In a robot's waist, a motor beside the axis drives a hollow reducer through one pair of spur gears. This is the large gear, on the reducer's input.

- The pinion has 25 teeth, module 2, 20° pressure angle. The centre distance is 108 mm.
- The reducer's input has a 66 mm pilot 8 mm long and a 124 mm flange, with six M6 threads on a 112 mm circle.
- A fixed cable sleeve, 55 mm outside, passes through the middle.
- On the side away from the reducer, the gear's far end runs in a 75 × 95 × 10 mm ball bearing, whose near face lies 23 mm from the face of the reducer's flange. The bearing is pressed on before the gear is screwed down.
- Peak torque is 42 N m at 920 rpm, reversing all day.
- It runs in grease that should last for years.
- 100 a year.

The centre distance fixes the teeth: 2 × 108 / 2 − 25 = 83. At 42 N m the tooth force is 42 / 0.083 = 506 N. Spread over a 20 mm face that is light, so wear decides the material. Hence 16MnCr5, turned, hobbed and case-hardened.

The 66 mm bore centres on the reducer's pilot and leaves 5.5 mm all round the cable sleeve. A short hub carries the bearing on a 75 mm journal, behind a shoulder 3 mm clear of the gear's face.

The bearing is already on when the six screws go in. Their countersinks are 13.4 mm across, so on the 112 mm circle they start at 98.6 mm, just outside the bearing's 95. Sunk heads also keep the face flat beside it.

Hardening distorts the blank, so bore, seating face and journal are ground afterwards.

The model, in CadQuery:

```python
"""J1 wheel."""

import math
import cadquery as cq

CLEAR = 6.6
M = 6
SINK = round(2.24 * M, 1)
MODULE, TEETH, WIDTH = 2, 83, 20
SPIGOT = 66
CIRCLE, COUNT = 112, 6  # the wheel's screws pass outside its bearing
BEARING = (75, 95, 10)  # 6815: the centre wheel's second bearing, in the housing
NECK = 3
LEAD_IN = 0.5
BACKLASH = 0.06  # of the module
TIGHT = 0.01


def polar(r, angle):
    return r * math.cos(math.radians(angle)), r * math.sin(math.radians(angle))


def journal(d):
    return (d + TIGHT) / 2


def gear_outline(module, teeth):
    """Involute teeth of 20 degrees, with a tooth on +x."""
    pitch = module * teeth / 2
    base, tip, root = pitch * math.cos(math.radians(20)), pitch + module, pitch - 1.25 * module

    def involute(r):
        return math.tan(math.acos(base / r)) - math.acos(base / r)

    def half(r):
        return math.degrees((math.pi / 2 - BACKLASH) * module / 2 / pitch + involute(pitch) - involute(r))

    middle = (2 * root + tip) / 3
    outline = cq.Workplane("XY")
    for k in range(teeth):
        angle = 360 * k / teeth
        start = polar(root, angle - half(root))
        outline = outline.lineTo(*start) if k else outline.moveTo(*start)
        outline = (
            outline.threePointArc(polar(middle, angle - half(middle)), polar(tip, angle - half(tip)))
            .lineTo(*polar(tip, angle + half(tip)))
            .threePointArc(polar(middle, angle + half(middle)), polar(root, angle + half(root)))
        )
    return outline.close()


bore, _, width = BEARING

# From the wheel's face, over the shoulder, to the end of the bearing's journal.
gear = (
    gear_outline(MODULE, TEETH)
    .extrude(WIDTH)
    .faces(">Z").workplane()
    .circle(bore / 2 + 1.8)
    .extrude(NECK)
    .faces(">Z").workplane()
    .circle(journal(bore))
    .extrude(width)
)

# A bore chamfered at both mouths, and the journal's end.
gear = gear.faces(">Z").workplane().hole(SPIGOT)
gear = gear.faces(">Z").edges().chamfer(LEAD_IN)
gear = gear.faces("<Z").edges(cq.selectors.NearestToPointSelector((0, 0, 0))).chamfer(LEAD_IN)

result = (
    gear.copyWorkplane(cq.Workplane("XY", origin=(0, 0, WIDTH)))
    .polarArray(CIRCLE / 2, 180 / COUNT, 360, COUNT)
    .cskHole(CLEAR, SINK, 90)
)
```
